In a light robot arm this piece joins the elbow joint's output to the forearm, at a right angle, and leads the arm's wires round the corner.

Datum: where the two axes cross; z toward the joint, x toward the forearm, in mm.
- Joint: a shoulder 72 across at z = 46, with a spigot 62 across and 11 long. It has six radial M4 threads, 5.5 from the shoulder, at 30° from x and every 60°. A 4 mm dowel sits on the x side, 27 from the axis.
- Forearm: a shoulder 56 across at x = 48, with a spigot 48 across and 9 long. It has six radial M3 threads, 4.5 from the shoulder, from y on every 60°. A 3 mm dowel sits 21 from the axis, 30° from y toward −z.
- Wires: a loose bundle about 5 thick, with room to bend.
- Load: 70 N m peak, either way.
- 60 a year.

Two sockets at right angles with a hollow between them would waste most of a milled block. As an A356 investment casting the hollow comes free. It is a 46 mm bore with a round end toward the joint and a 34 mm bore toward the forearm, so two straight slides form it. Only the faces, sockets and holes are machined.

The sockets are half a millimetre deeper than the spigots, so the shoulders seat first. Collars of 5 and 4 mm take the countersunk radial screws. Inside each socket a floor ring is left, 8 and 7 mm wide, which holds the dowel.

The forearm's collar, 56/48 mm, is the weakest section. With a quarter of the ring lost to countersinks, 70 N m gives about 12 MPa. Outside, a 62 mm crown swells smoothly to the joint's 72 mm. The casting weighs about 0.36 kg.

CAD program (CadQuery, mm):

```python
"""Elbow."""

import math

import cadquery as cq

ELBOW_IN, ELBOW_OUT, ELBOW_R = 46, 48, 31  # from the elbow's centre to its two faces, and its crown

LARGE = dict(port_d=72, socket=62, spigot=11, screw=4, dowel=4)
SMALL = dict(port_d=56, socket=48, spigot=9, screw=3, dowel=3)
HEADS = {3: 6.72, 4: 8.96}  # ISO10642 thread: across the head

ACROSS = cq.Plane(origin=(0, 0, 0), xDir=(0, 0, 1), normal=(1, 0, 0))  # z to the right

# Each port's frame: the origin on its face, z outward, x toward a screw
ELBOW_PORT = cq.Location((0, 0, ELBOW_IN), (0, 0, 1), 30)
SIDE_PORT = cq.Location(cq.Plane(origin=(ELBOW_OUT, 0, 0), xDir=(0, 1, 0), normal=(1, 0, 0)))


def turned(angle):
    return cq.Location((0, 0, 0), (0, 0, 1), angle)


def sunk(d, depth, sink):
    """Cutter for a countersunk hole that runs down z from the origin."""
    return (
        cq.Workplane("XZ")
        .polyline([
            (0, -depth),
            (d / 2, -depth),
            (d / 2, -(sink - d) / 2),
            (sink / 2 + 0.3, 0.3),
            (0, 0.3),
        ])
        .close()
        .revolve(360, (0, 0), (0, 1))
        .val()
    )


def reamed(d, depth):
    """Cutter for a blind reamed hole, with its pilot drill 1 deeper."""
    drill_d = d - 0.1
    return (
        cq.Workplane("XZ")
        .polyline([
            (0, 1),
            (d / 2, 1),
            (d / 2, -depth),
            (drill_d / 2, -depth),
            (drill_d / 2, -depth - 1),
            (0, -depth - 1 - 0.3 * drill_d),
        ])
        .close()
        .revolve(360, (0, 0), (0, 1))
        .val()
    )


def cut_port(body, at, port_d, socket, spigot, screw, dowel):
    """Socket for a spigot, with six radial screws round it and a dowel in its floor."""
    floor = spigot + 0.5
    body = body.cut(sunk(socket, floor, socket + 1).moved(at))

    screw_hole = sunk(screw + 0.2, (port_d - socket) / 2 + 1, HEADS[screw] + 0.4)
    outward = cq.Location((port_d / 2, 0, -spigot / 2), (0, 1, 0), 90)
    for turn in range(0, 360, 60):
        body = body.cut(screw_hole.moved(at * turned(turn) * outward))

    dowel_at = at * turned(-30) * cq.Location((socket / 2 - dowel, 0, -floor))
    return body.cut(reamed(dowel, 4).moved(dowel_at))


def domed(r, mouth_r, neck, top):
    """A round crown under z = 0 that swells to mouth_r at neck and runs on to top."""
    mid = r * math.sqrt(0.5)
    profile = cq.Workplane("XZ").moveTo(0, -r).threePointArc((-mid, -mid), (-r, 0))
    if mouth_r > r:
        profile = profile.spline([(-mouth_r, neck)], tangents=[(0, 1), (0, 1)], includeCurrent=True)
    return profile.lineTo(-mouth_r, top).lineTo(0, top).close().revolve(360, (0, 0), (0, 1))


def elbow_skin():
    return (
        domed(ELBOW_R, LARGE["port_d"] / 2, ELBOW_IN - 14, ELBOW_IN)
        .union(cq.Workplane(ACROSS).circle(SMALL["port_d"] / 2).extrude(ELBOW_OUT))
        .edges("%BSPLINE")
        .filter(lambda e: 0 < e.Center().x < ELBOW_OUT)
        .fillet(5)
    )


ELBOW_ROOM, ELBOW_WAY = 23, 34  # radius of the hollow, and bore toward the forearm


def make_elbow():
    body = (
        elbow_skin()
        .cut(domed(ELBOW_ROOM, ELBOW_ROOM, 0, ELBOW_IN))
        .cut(cq.Workplane(ACROSS).circle(ELBOW_WAY / 2).extrude(ELBOW_OUT))
    )
    for s, at in ((LARGE, ELBOW_PORT), (SMALL, SIDE_PORT)):
        body = cut_port(body, at, **s)
    return body


result = make_elbow()
```
